- Closes a robot vacuum's dirt bin for good, and forms the middle of the robot's painted top. The owner lifts the bin, with 0.2 kg of dirt, by the lid's front edge.
- Datum: centre line x = 0, y = 0 lies 0.9 behind the wheel axle (forward positive), floor z = 0.
- Flush with its neighbours: deck at z = 86; flanks 168 from the centre line at z = 65, leaning in by 10°. Behind y = 5.5 they follow a circle about that point.
- Rear neighbour's edge at y = -41. The front neighbour's is at y = 94.4 and moves back by 3.5.
- The chassis's rim is at z = 65. A fixed deck lies at z = 82.7 on both sides of the bin.
- Bin, polycarbonate: rim at z = 83, 152 wide, y = -31.3 to 82.5, walls 2.2 (the rear one 1.9 at the rim), rear corners cut at 45° from x = ±64.
- The joint must be airtight. 100,000 a year.

A seam beside the bin would be one more gap to match in paint, so the lid spans the robot's full width: a shell with 3 mm walls, moulded in PC-ABS, which takes paint and welds to polycarbonate.

It runs from y = -40.1 to 90.5. That leaves 0.9 mm behind it, and 3.9 ahead, of which 0.4 remains when the front neighbour is pushed in. The flanks end at z = 65.4, just above the chassis's rim.

The underside lies on the bin's rim at z = 83 and is welded there all round, with no seal to age. A tongue 1.5 thick reaches about 2.5 mm into the bin, with 0.15 of play, and locates the two for welding. It follows the cut rear corners.

The weld is ultrasonic and needs a ridge to melt: with a flat underside on the flat rim, the joint couldn't be relied on to be airtight. So a ridge 0.5 high with a 60° tip runs all round the underside, within 0.15 of the middle of the bin's rim. It is 0.6 wide at its foot, and is drawn as moulded. Its section of 0.6 × 0.5 / 2 = 0.15 mm² is enough to cover the 2.2 wide rim with a film of 0.07, which hardly lifts the lid.

The sides overhang the bin by 92 mm. The fixed deck is only 0.3 mm below them, so a hand that presses there is soon held up. Both ends are open, and the shell leaves the mould straight up and down.

CAD program (build123d, mm):

```python
"""Bin lid."""

from functools import cache
from math import sqrt
from build123d import *

WALL = 3
THIN_WALL = 2.2
DRAFT = 1.0
SIDES = (1, -1)  # right, left
HALF_WIDTH, ARC_Y, FRONT, CORNER = 168, 5.5, 159, 8
RIM = 65
DECK = 86
BAND_LEAN = 10
LID_REAR = -41
BODY_FRONT = 90.5
BIN_HALF = 76
BIN_FRONT = 82.5
BIN_CORNER = 64
BIN_TOP = DECK - WALL
SQUEEZE = 0.3
GASKET_THICK = 3
FILTER_Y = -35.4
FILTER_WALL = 2
BIN_BACK = FILTER_Y + FILTER_WALL + GASKET_THICK * (1 - SQUEEZE)


def poly(*corners):
    """A polygon; a third number rounds that corner."""
    with BuildSketch() as sketch:
        with BuildLine():
            Polyline([corner[:2] for corner in corners], close=True)
        make_face()
        for x, y, r in (corner for corner in corners if len(corner) > 2 and corner[2]):
            fillet(sketch.vertices().sort_by_distance((x, y, 0))[0], r)
    return sketch.sketch


def rect(x0, x1, y0, y1, r=0):
    return poly((x0, y0, r), (x1, y0, r), (x1, y1, r), (x0, y1, r))


def tile(width, height, *places, r=0):
    with BuildSketch() as sketch:
        with Locations(*(place[:2] for place in places or [(0, 0)])):
            RectangleRounded(width, height, r) if r else Rectangle(width, height)
    return sketch.sketch


def prism(sketch, z0, z1, taper=DRAFT, plane=Plane.XY, back=0):
    """The sketch, true at z0, extruded to z1 and narrowing on the way by taper; back carries it on behind z0."""
    way, solids = (1 if z1 > z0 else -1), []
    neutral = Plane(plane.origin + plane.z_dir * z0, z_dir=plane.z_dir * way)
    for face in sketch.faces():
        with BuildPart() as body:
            extrude(plane.offset(z0 - way * back) * face, abs(z1 - z0) + back, dir=neutral.z_dir)
            if taper:
                draft([f for f in body.faces() if abs(f.normal_at().dot(plane.z_dir)) < 0.5], neutral, taper)
        solids += body.solids()
    return solids


def pad(*args, **words):
    add(prism(*args, **words))


def pocket(*args, **words):
    add(prism(*args, **words), mode=Mode.SUBTRACT)


def cut(solids):
    add(solids, mode=Mode.SUBTRACT)


def beyond(y, way, taper=-DRAFT):
    """All that lies ahead of (way 1) or behind (-1) a seam across the body, which has its draft from the deck down."""
    return prism(rect(-400, 400, y, y + way * 400), DECK, -40, taper, back=40)


def plan(inset=0, front=FRONT, corner=0):
    r = HALF_WIDTH - inset
    with BuildSketch() as sketch:
        with BuildLine():
            ThreePointArc((-r, ARC_Y), (0, ARC_Y - r), (r, ARC_Y))
            Polyline((r, ARC_Y), (r, front - inset), (-r, front - inset), (-r, ARC_Y))
        make_face()
        if corner:
            fillet(sketch.vertices().group_by(Axis.Y)[-1], corner - inset)
    return sketch.sketch


@cache
def upper_skin(inset=0):
    """The leaning band and the deck, over the robot's whole length; the lid is cut from it."""
    with BuildPart() as skin:
        pad(plan(inset, FRONT, CORNER), RIM, DECK - inset, BAND_LEAN, back=1 if inset else 0)
        if inset < 1:
            fillet(skin.edges().group_by(Axis.Z)[-1], 1.2)
    return skin.part


def finger_rooms(grow=0):
    """The bin's rear corners are cut away, so that fingers get behind the ends of the filter's plate."""
    x = BIN_CORNER - grow * sqrt(2)
    return Sketch() + [poly((side * (x - 10), BIN_BACK - 10), (side * (x + 30), BIN_BACK - 10), (side * (x + 30), BIN_BACK + 30)) for side in SIDES]


def lid_ends():
    return beyond(LID_REAR + 0.9, -1) + beyond(BODY_FRONT, 1)


@cache
def make_bin_lid():
    tongue = lambda inset: rect(inset - BIN_HALF, BIN_HALF - inset, BIN_BACK + inset - 0.3, BIN_FRONT - inset, 6 - inset) - finger_rooms(inset)
    with BuildPart() as part:
        add(upper_skin())
        cut(upper_skin(WALL))
        cut(lid_ends())
        pocket(tile(400, 400), RIM - 1, RIM + 0.4, 0)
        pad(tongue(THIN_WALL + 0.15) - tongue(THIN_WALL + 1.65), BIN_TOP + 0.1, BIN_TOP - 2.5)  # locates it in the bin for welding
        pad(tongue(THIN_WALL / 2 - 0.3) - tongue(THIN_WALL / 2 + 0.3), BIN_TOP, BIN_TOP - 0.5, 30, back=0.1)  # the ridge that the weld melts down on the bin's rim
    return part.part


result = make_bin_lid()
```
